Design the floor and both end walls of a controller box, 230 × 455 × 220 high; 200 a year. Measure x from the middle, y from the fan end, z from the underside.

- A bent 2 mm hood closes the top and the side from x = 113.
- A door closes the side at x = −111, with M3 screws into both end walls at x −100, z 35 and 185.
- Fan end: 120 mm fan, holes 105 apart, middle at x 9, z 110.
- Far end: switch, 22 × 36, at (88, 120), its M3 screws 52 apart; M16 glands at (−72, 156), (−72, 124), (−74, 72), (−42, 72), (−62, 38), (−30, 38), (88, 38). Air leaves here.
- Floor: M5 screws pass at x ±65, y 50 and 403; a plate with 6 kg of electronics stands here on two runners, and two M4 supports at x −100, y 130 and 275 take its screws; M4 earth point at (30, 412).

The shop is dusty.

One U of 2 mm DC01 sheet makes floor and both ends, so fan, switch and glands are placed by a single laser-cut blank with two bends. It is 224 wide, to fit between door and hood. The walls are 218 high and leave 2 mm for the hood. A 3 mm cut at the upper corner on the hood's side of each wall clears the hood's bend.

Air enters through a Ø114 opening and leaves through 16 slots of 44 × 6. They add up to 16 × 256 = 4,100 mm², 40 % of the fan's opening. There is room for more below the slots at x 45: four more, at z 25, 40, 55 and 70, would make it 20 × 256 = 5,100 mm², 50 %. The temperature inside has to be tested.

The shop is dusty, and through an open hole or a plain wire guard the fan would blow that dust in; dust that conducts can short the electronics. So a 120 mm filter guard with holes 105 apart is asked of the fan's designer. Until it is added, the dust is not kept out, and the box must not be made. It sits outside on the fan's four screws, for which this wall has the holes. The filter takes some of the air and has to be cleaned as it fills, and the temperature is tested with it on.

The door's M3 threads and the supports are pressed in, since 2 mm of sheet holds too little thread. Their holes, 4.2 and 7.1 mm, are drilled in a jig, as is the earth stud's 4 mm hole. The edges of outline, fan opening and slots are broken by 0.25 mm.

The model, in CadQuery:

```python
"""Controller chassis."""

import cadquery as cq

CLEAR = {3: 3.4, 4: 4.5, 5: 5.5}
CLINCH_HOLE = 4.2
EDGE_BREAK = 0.25  # brushed on the cut edges that hands meet
SHEET = 2
BOX_W = 230
BOX_L = 455
BOX_H = 220
FAN, FAN_PITCH, FAN_AT = 120, 105, (9, 110)
DOOR_SCREW_X, DOOR_SCREW_Z = -100, (35, 185)
GLAND_OF = {"pendant": (-72, 156), "welder": (-72, 124), "station 1": (-74, 72), "station 2": (-42, 72), "arm": (-62, 38), "arc stop": (-30, 38), "mains": (88, 38)}
GLANDS = list(GLAND_OF.values())
EARTH_STUD = (30, 412)
VENT_SLOTS = [(x, z) for x in (-15, 45) for z in range(85, 191, 15)]
BREAKER_AT = (88, 120)
BREAKER_WINDOW = (22, 36)
BREAKER_PITCH = 52
BOX_FEET = [(x, y) for x in (-65, 65) for y in (50, BOX_L - 52)]  # an M5 screw from inside passes down through each
MOUNT_SCREWS = [(-100, 130), (-100, 275)]
STANDOFF_D = 7.1


def square_of(pitch, at=(0, 0)):
    return [(at[0] + x * pitch / 2, at[1] + y * pitch / 2) for x, y in ((-1, -1), (1, -1), (1, 1), (-1, 1))]


STUD_HOLE = 4
CHASSIS_X = (-BOX_W / 2 + 2 * SHEET, BOX_W / 2 - SHEET)
CHASSIS_W = CHASSIS_X[1] - CHASSIS_X[0]
CHASSIS_H = BOX_H - SHEET
BEND = 2 * SHEET  # outside radius
DOOR_SCREWS = [(DOOR_SCREW_X, z) for z in DOOR_SCREW_Z]
BREAKER_SCREWS = [(BREAKER_AT[0], BREAKER_AT[1] + side * BREAKER_PITCH / 2) for side in (-1, 1)]
FAN_HOLE, VENT, GLAND_HOLE, CORNER_CUT = FAN - 6, (44, 6), 16.5, 3

FLOOR = cq.Workplane("XY")
FRONT = cq.Workplane("XZ")
BACK = cq.Workplane("XZ", origin=(0, BOX_L, 0))

# the bent sheet, a U open upward
chassis = (
    cq.Workplane("YZ", origin=(CHASSIS_X[0], 0, 0))
    .moveTo(0, CHASSIS_H)
    .lineTo(0, BEND)
    .tangentArcPoint((BEND, 0), relative=False)
    .lineTo(BOX_L - BEND, 0)
    .tangentArcPoint((BOX_L, BEND), relative=False)
    .lineTo(BOX_L, CHASSIS_H)
    .lineTo(BOX_L - SHEET, CHASSIS_H)
    .lineTo(BOX_L - SHEET, BEND)
    .tangentArcPoint((BOX_L - BEND, SHEET), relative=False)
    .lineTo(BEND, SHEET)
    .tangentArcPoint((SHEET, BEND), relative=False)
    .lineTo(SHEET, CHASSIS_H)
    .close()
    .extrude(CHASSIS_W)
    .edges("|Y and >X and >Z")
    .chamfer(CORNER_CUT)
)

chassis = (
    chassis.copyWorkplane(FRONT).pushPoints([FAN_AT]).circle(FAN_HOLE / 2).cutBlind(-SHEET)
    .copyWorkplane(BACK).pushPoints(VENT_SLOTS).slot2D(*VENT).cutBlind(SHEET)
)

# all cut edges, but not those across the sheet (SHEET long) or where the bends begin (CHASSIS_W long)
chassis = (
    chassis.edges()
    .filter(lambda e: all(abs(e.Length() - length) > 0.01 for length in (SHEET, CHASSIS_W)))
    .chamfer(EDGE_BREAK)
)

window = cq.Sketch().rect(*BREAKER_WINDOW).vertices().fillet(1)

chassis = (
    chassis.copyWorkplane(FRONT)
    .pushPoints(square_of(FAN_PITCH, FAN_AT)).circle(CLEAR[4] / 2).cutBlind(-SHEET)  # these screws hold the fan and its filter guard
    .copyWorkplane(FRONT).pushPoints(DOOR_SCREWS).circle(CLINCH_HOLE / 2).cutBlind(-BOX_L)
    .copyWorkplane(BACK).pushPoints(GLANDS).circle(GLAND_HOLE / 2).cutBlind(SHEET)
    .copyWorkplane(BACK).pushPoints(BREAKER_SCREWS).circle(CLEAR[3] / 2).cutBlind(SHEET)
    .copyWorkplane(BACK).center(*BREAKER_AT).placeSketch(window).cutBlind(SHEET)
    .copyWorkplane(FLOOR).pushPoints(MOUNT_SCREWS).circle(STANDOFF_D / 2).cutBlind(SHEET)
    .copyWorkplane(FLOOR).pushPoints(BOX_FEET).circle(CLEAR[5] / 2).cutBlind(SHEET)
    .copyWorkplane(FLOOR).pushPoints([EARTH_STUD]).circle(STUD_HOLE / 2).cutBlind(SHEET)
)

result = chassis
```
